- Platform of a toy boat; it joins two bottles and carries everything else. Datum: top face on the centreline; x across, y aft, z up, mm.
- Bottles 68 across, axes at x ±65, z -38.5, from y -116.5 to 88.5. Two rubber bands hold each.
- Rudder stock, vertical at y -86: 6.1 across from z -9.1 to 0, 5.7 from 1 to 4.2, barbs above. It must keep any angle set.
- Bracket tongues 5.2 x 19 at x ±28.7, y 1; post tongues 3.2 x 17 at x ±16.8, y 63. Barbs catch at z -7.7. Post tongues have a 1.4 slot 4.2 aft of their middle.
- Wire terminals at x ±10.5, y 32: feet taper 5.5 to 4.9 over 5.4.
- The propeller shaft and its coupler, 4.2 across, swing down on the centreline; the coupler crosses z 0 from y 74 aft.
- Boat 135 g, deck under 60 g. Sun, fresh water, children's hands.
- 30,000 a year.

Most of the interfaces are vertical, so I mould the deck in ABS, pulled along z. A 1.6 mm skin with a 4.5 mm rim and 1 mm ribs keeps it light.

Each side has a wing with two fingers 20 mm wide. A slot of almost 12 mm parts them from the body, so a band can go round finger and bottle. Pegs 8 mm across stop it slipping off, and curved saddles below bed the bottle.

The sockets are 7.5 mm deep with 0.3 mm of play across the tongue, which four sharp crush ribs take up. A web in each post socket meets the tongue's slot and keeps out the wrong post when its stop ledge faces inward.

At the bow a slit collar closes 0.2 mm on the stock's neck and holds the angle. A 9 mm deep boss with four webs takes knocks on the blade. The terminal sockets are cones 0.1 mm under the wire feet, so the feet wedge. The stern slot, 19 mm wide, starts at y 70.5.

The part in CadQuery (millimetres):

```python
"""Deck."""

import cadquery as cq
from math import radians, sqrt, tan

DRAFT, FINE_DRAFT = 1, 0.5
ROOT_R = 0.4  # inside corners
LEAD_IN = 0.3
PLAY = 0.2  # on the diameter of a moulded pivot, and behind a barb
LEG_T, LEG_SLIT = 1.1, 1
PINCH = 0.2  # on the diameter, twice what the moulds scatter
BOTTLE_D = 68
BAND_T = 1.1
BAND_BITE = 0.1  # the stretched band flattens on what it holds
DECK_W = 86.5
DECK_EDGE = 4.5
DECK_WALL = 1.6
DECK_EDGE_R = 0.6
BOW_Y = -69  # centre of the half-round bow
STERN_Y, STERN_R = 94, 5
STERN_SLOT_W = 19
STERN_SLOT_Y = 70.5  # its fore end clears the lowered coupler
WING_L = 62
FINGER_X, FINGER_W, FINGER_L = 65, 20, 124
NOOK_R = 1
PEG_Y, PEG_D, PEG_H = 46.5, 8, 10.5
PEG_WALL = 1.4
RIB_T, RIB_H = 1, 2.4
CROSS_RIBS = [-62, -24, 20, 45]
LONG_RIB_X = 21
SADDLE_Y, SADDLE_W, SADDLE_T, SADDLE_DEEP = 38, 17.4, 1.1, 1
SOCKET_WALL, SOCKET_DEEP, BUTTRESS_PITCH = 1.2, 7.5, 6
SOCKET_PLAY, SOCKET_RIB_W, SOCKET_RIB_TIGHT = 0.3, 0.4, 0.05  # across a tongue
COLLAR_D, COLLAR_H, COLLAR_SLIT = 8.5, 4, 1.3
RUDDER_BOSS_D, RUDDER_BOSS_DEEP = 9.6, 9
RUDDER_WEB_L = 16  # each way from the boss's axis
BOTTLE_Z = BOTTLE_D / 2 + BAND_T - BAND_BITE
DECK_Z = BOTTLE_Z + BOTTLE_D / 2 + DECK_EDGE
RUDDER_Y = -86
STOCK_D = 6.1  # in the deck's boss
STOCK_NECK_D = 5.7  # in the collar
BRACKET_X = 28.7
BRACKET_W = 5.2
BRACKET_RIM = 1.3
BRACKET_TONGUE_Y, BRACKET_TONGUE_L = 1, 19
TONGUE_POCKETS = 3
POCKET_PITCH = (BRACKET_TONGUE_L - 2 * (LEG_T + LEG_SLIT) - BRACKET_RIM) / TONGUE_POCKETS
PIVOT_Y = 63
POST_X, POST_T = 15.2, 3.2
POST_TONGUE_L = 17
POST_KEY_Y, POST_KEY_W, POST_KEY_TOP = 4.2, 1.2, -2.5
SPRING_X, SPRING_Y = 10.5, 32
SPRING_D, SPRING_WIRE = 5.5, 0.6
SPRING_FOOT_D, SPRING_STEPS, SPRING_STEP_TURNS = 4.9, 6, 1.5  # the foot's cone wedges in the deck
SPRING_FOOT_L = SPRING_STEPS * SPRING_STEP_TURNS * SPRING_WIRE
SPRING_BOSS_D, SPRING_BOSS_DEEP, SPRING_TIGHT = 7.6, 6.5, 0.1
SIDES = (1, -1)


def turned(points):
    """A solid of revolution about z, from (radius, z) corners."""
    return cq.Workplane("XZ").polyline(points).close().revolve(360, (0, 0), (0, 1))


def deck_outline():
    """The wire round the deck's lower edge."""
    plate = (
        cq.Workplane("XY", origin=(0, 0, -DECK_EDGE))
        .moveTo(0, BOW_Y).circle(DECK_W / 2).extrude(-1)
        .moveTo(0, (BOW_Y + STERN_Y) / 2).rect(DECK_W, STERN_Y - BOW_Y).extrude(-1)
        .moveTo(0, 0).rect(2 * FINGER_X, WING_L).extrude(-1)
        .pushPoints([(FINGER_X, 0), (-FINGER_X, 0)]).slot2D(FINGER_L, FINGER_W, 90).extrude(-1)
        .moveTo(0, STERN_SLOT_Y + STERN_Y / 2).rect(STERN_SLOT_W, STERN_Y).cutThruAll()
    )
    plate = plate.edges("|Z and >Y").fillet(STERN_R)
    plate = plate.edges("|Z").filter(lambda e: abs(e.Center().y - STERN_SLOT_Y) < 0.01).fillet(2 * NOOK_R)
    plate = (
        plate.edges("|Z")
        .filter(lambda e: abs(abs(e.Center().y) - WING_L / 2) < 0.01 and abs(e.Center().x) < FINGER_X)
        .fillet(NOOK_R)
    )
    return plate.faces(">Z").wires().val()


TONGUES = [(s * BRACKET_X, BRACKET_TONGUE_Y, BRACKET_W, BRACKET_TONGUE_L) for s in SIDES]
TONGUES += [(s * (POST_X + POST_T / 2), PIVOT_Y, POST_T, POST_TONGUE_L) for s in SIDES]


def rudder_bore():
    # The boss guides the solid stock, and the collar closes in to grip its neck
    guide, grip = (STOCK_D + PLAY) / 2, STOCK_NECK_D / 2 - PINCH
    mouth = guide + RUDDER_BOSS_DEEP * tan(radians(FINE_DRAFT))
    bore = turned([(0, COLLAR_H), (grip, COLLAR_H), (guide, 0),
                   (mouth, LEAD_IN - RUDDER_BOSS_DEEP), (mouth + LEAD_IN, -RUDDER_BOSS_DEEP), (0, -RUDDER_BOSS_DEEP)])
    # the two jaws, drawn closed in on the neck
    jaws = [cq.Workplane("XY").moveTo(0, s * PINCH / 2).circle(STOCK_NECK_D / 2).extrude(COLLAR_H) for s in SIDES]
    return bore.union(jaws[0].intersect(jaws[1]))


def spring_socket():
    # A self-locking cone, a little smaller than the terminal's foot, which sinks in until it is tight
    top = (SPRING_D - SPRING_TIGHT) / 2
    slope = (SPRING_D - SPRING_FOOT_D) / 2 / SPRING_FOOT_L
    return turned([(0, 0), (top + LEAD_IN, 0), (top - LEAD_IN * slope, -LEAD_IN), (top - SPRING_BOSS_DEEP * slope, -SPRING_BOSS_DEEP), (0, -SPRING_BOSS_DEEP)])


def underside():
    return cq.Workplane("XY", origin=(0, 0, -DECK_WALL))


outline, bore, socket = deck_outline(), rudder_bore(), spring_socket()
pegs = [(x * FINGER_X, y * PEG_Y) for x in SIDES for y in SIDES]
springs = [(s * SPRING_X, SPRING_Y) for s in SIDES]
buttresses = [(x, y + s * BUTTRESS_PITCH / 2) for x, y, *_ in TONGUES for s in SIDES]

deck = cq.Workplane(obj=outline).toPending().extrude(DECK_EDGE, taper=DRAFT)
deck = deck.faces(">Z").edges().fillet(DECK_EDGE_R)
hollow = (  # hollow underside
    cq.Workplane(obj=outline).toPending()
    .offset2D(-DECK_WALL)
    .extrude(DECK_EDGE - DECK_WALL, taper=DRAFT)
    .faces(">Z").edges().fillet(ROOT_R)
)
deck = deck.cut(hollow)

# Ribs
ribs = [(0, y, (2 * FINGER_X + FINGER_W if abs(y) < WING_L / 2 else DECK_W) - DECK_WALL, RIB_T) for y in sorted({*CROSS_RIBS, *(y for _, y in buttresses)})]
bow = BOW_Y - sqrt((DECK_W / 2 - DECK_WALL / 2) ** 2 - LONG_RIB_X**2)
stern = STERN_Y - DECK_WALL / 2
ribs += [(s * LONG_RIB_X, (bow + stern) / 2, RIB_T, stern - bow) for s in SIDES]
ribs += [(s * (DECK_W - DECK_WALL) / 2, 0, RIB_T, WING_L + DECK_WALL) for s in SIDES]
ribs += [(s * FINGER_X, 0, RIB_T, 2 * PEG_Y - PEG_D) for s in SIDES]
stem = BOW_Y - (DECK_W - DECK_WALL) / 2
ribs += [(0, RUDDER_Y, 2 * LONG_RIB_X, RIB_T), (0, (stem + CROSS_RIBS[0]) / 2, RIB_T, CROSS_RIBS[0] - stem)]
for x, y, across, along in ribs:
    deck = deck.union(underside().moveTo(x, y).rect(across, along).extrude(-RIB_H, taper=FINE_DRAFT))

# A shallow saddle under each finger beds the bottle
saddles = (
    underside()
    .rarray(2 * FINGER_X, 2 * SADDLE_Y, 2, 2)
    .rect(SADDLE_W, SADDLE_T)
    .extrude(DECK_WALL - DECK_EDGE - SADDLE_DEEP, taper=FINE_DRAFT)
)
bottles = (
    cq.Workplane("XZ", origin=(0, 0, BOTTLE_Z - DECK_Z))
    .pushPoints([(s * FINGER_X, 0) for s in SIDES])
    .circle(BOTTLE_D / 2)
    .extrude(FINGER_L / 2, both=True)
)
deck = deck.union(saddles.cut(bottles))

# Band pegs; they are cored from below
deck = deck.union(cq.Workplane("XY").pushPoints(pegs).circle(PEG_D / 2).extrude(PEG_H, taper=DRAFT))
deck = deck.faces(">Z").edges().fillet(DECK_EDGE_R)
deck = (
    deck.edges("%CIRCLE")
    .filter(lambda e: abs(e.radius() - PEG_D / 2) < 0.01 and abs(e.Center().z) < 0.01)
    .fillet(ROOT_R)
)
deck = deck.cut(
    underside().pushPoints(pegs).circle(PEG_D / 2 - PEG_WALL).extrude(PEG_H + DECK_WALL - PEG_WALL, taper=DRAFT)
)

# Buttressed sockets: the tongues have play in them, and two sharp crush ribs on each flank take it up
for x, y, across, along in TONGUES:
    deck = deck.union(
        underside()
        .moveTo(x, y)
        .rect(across + SOCKET_PLAY, along)
        .offset2D(SOCKET_WALL)
        .extrude(DECK_WALL - SOCKET_DEEP, taper=FINE_DRAFT)
    )
for x, y in buttresses:
    deck = deck.union(
        underside()
        .moveTo(x, y)
        .rect(2 * abs(abs(x) - LONG_RIB_X), RIB_T)
        .extrude(DECK_WALL - SOCKET_DEEP, taper=FINE_DRAFT)
    )
for x, y, across, along in TONGUES:
    top = cq.Plane(origin=(x, y, 0))
    crush_ribs = (
        cq.Workplane(top)
        .rarray(across - SOCKET_RIB_TIGHT + 2 * SOCKET_RIB_W, POCKET_PITCH, 2, 2)
        .polygon(4, 2 * SOCKET_RIB_W)
        .extrude(-SOCKET_DEEP)
    )
    deck = deck.cut(cq.Workplane(top).rect(across + SOCKET_PLAY, along).extrude(-SOCKET_DEEP).cut(crush_ribs))
    deck = deck.cut(
        cq.Workplane(top).rect(across + 2 * LEAD_IN, along + 2 * LEAD_IN).extrude(-2 * LEAD_IN, taper=45)
    )
deck = deck.union(
    cq.Workplane("XY", origin=(0, 0, POST_KEY_TOP))
    .pushPoints([(s * (POST_X + POST_T / 2), PIVOT_Y + POST_KEY_Y) for s in SIDES])
    .rect(POST_T + SOCKET_WALL, POST_KEY_W)
    .extrude(-SOCKET_DEEP - POST_KEY_TOP)
)

# Sockets of the spring terminals
deck = deck.union(
    underside().pushPoints(springs).circle(SPRING_BOSS_D / 2).extrude(DECK_WALL - SPRING_BOSS_DEEP, taper=3 * DRAFT)
)
for x, y in springs:
    deck = deck.cut(socket.translate((x, y, 0)))

# Rudder bearing: a slit collar above, a boss below
deck = deck.union(
    cq.Workplane("XY")
    .moveTo(0, RUDDER_Y)
    .circle(COLLAR_D / 2)
    .extrude(COLLAR_H, taper=2 * DRAFT)
    .faces(">Z").edges().fillet(DECK_EDGE_R)
)
deck = deck.union(
    underside().moveTo(0, RUDDER_Y).circle(RUDDER_BOSS_D / 2).extrude(DECK_WALL - RUDDER_BOSS_DEEP, taper=DRAFT)
)
web_top, web_foot = -DECK_WALL - RIB_H, LEAD_IN - RUDDER_BOSS_DEEP
web = (
    cq.Workplane("XY", origin=(0, RUDDER_Y, web_top))
    .rect(2 * RUDDER_WEB_L, RIB_T + 2 * (web_top + DECK_WALL) * tan(radians(FINE_DRAFT)))
    .workplane(offset=web_foot - web_top)
    .rect(RUDDER_BOSS_D, RIB_T + 2 * (web_foot + DECK_WALL) * tan(radians(FINE_DRAFT)))
    .loft(ruled=True)
)
for turn in (0, 90):  # four webs brace the boss against knocks on the blade
    deck = deck.union(web.rotate((0, RUDDER_Y, 0), (0, RUDDER_Y, 1), turn))
deck = deck.cut(bore.translate((0, RUDDER_Y, 0)))
deck = deck.cut(
    cq.Workplane("XY", origin=(0, RUDDER_Y, 0))
    .box(2 * COLLAR_D, COLLAR_SLIT, 2 * COLLAR_H, centered=(True, True, False))
)

result = deck
```
